When a combat robot lifts an opponent, its nose dips onto two plastic skid shoes. Each shoe needs a holder on the front bar; that makes two a year.

Taking x forward from the axle and z up from the floor:
- The front bar is 25 mm square steel tube with a 2 mm wall and 3 mm outer corner radii, from x 195 to 220 and z 50 to 75.
- The shoe is 15 mm thick and spans x 195 to 242 and z 8 to 50. Its top bears directly under the bar. It has two 5.5 mm holes at z 32, at x 207 and 229, and lies flat against the holder.
- The shoe wears and must be replaceable from its outer side.
- One shoe may carry 630 N, at x 232. Turning on the spot drags it sideways with about 190 N at its foot.
- Nothing of the holder may touch the floor before the shoe is well worn.

The bar above takes the weight. The holder keeps the shoe from tilting about the front end of the bar's flat underside, at x 217, with 630 N × 15 mm = 9.5 N m, and resists drag. A flat 5 mm plate of S235, laser-cut and welded on edge to the bar, is enough.

The plate runs along the underside of the bar and 20 mm up its front face, so its weld holds in two directions. Under the bar it is welded on the inner side only, as the shoe fills the outer corner. Up the front face, from z 53, it is welded on both sides.

A one-sided weld is weak when drag bends it open, so only the front weld is counted against drag. Where it begins, the plate is 14.5 mm wide ahead of the bar. Sideways drag bends it there with 190 N × 45 mm = 8.6 N m. That is about 141 MPa, and S235 yields at 235 MPa.

Two M5 threads are tapped in the plate, and 5 mm gives one diameter of thread. An M5 × 20 screw passes the 15 mm shoe and ends flush, so a worn shoe comes off from outside with no nut to hold.

The lower edge is at z 22. That leaves 14 mm of shoe below the steel. In front the plate stops 3 mm behind the shoe's face.

The model, in CadQuery:

```python
"""Skid rib. Welded under the front bar and up its front face.

Drawn lying flat: x is forward from the axle, y is the height above the floor, and the thickness runs along z.
"""

import cadquery as cq

TUBE = 25
HALF = TUBE / 2
GROUND_GAP = 50
BASE_TOP = GROUND_GAP + TUBE
NOSE_X = 207.5
TAPPED_PLATE = 5  # one diameter of thread for M5
SKID_X = 242
SKID_GAP = 8
SKID_SCREWS = [(x, 32) for x in (207, 229)]


def cut_plate(corners, radius, thickness, holes=()):
    """A flat plate with rounded corners; holes are (diameter, places)."""
    plate = cq.Workplane("XY").polyline(corners).close().extrude(thickness)
    if radius:
        plate = plate.edges("|Z").fillet(radius)
    for d, places in holes:
        plate = plate.faces(">Z").workplane(origin=(0, 0, 0)).pushPoints(places).hole(d)
    return plate


rear, face, low = NOSE_X - HALF, NOSE_X + HALF, SKID_GAP + 14
corners = [(rear, low), (SKID_X - 3, low), (SKID_X - 3, GROUND_GAP - 5), (face + 5, BASE_TOP - 5), (face, BASE_TOP - 5), (face, GROUND_GAP), (rear, GROUND_GAP)]

result = cut_plate(corners, 1, TAPPED_PLATE, [(5, SKID_SCREWS)])
```
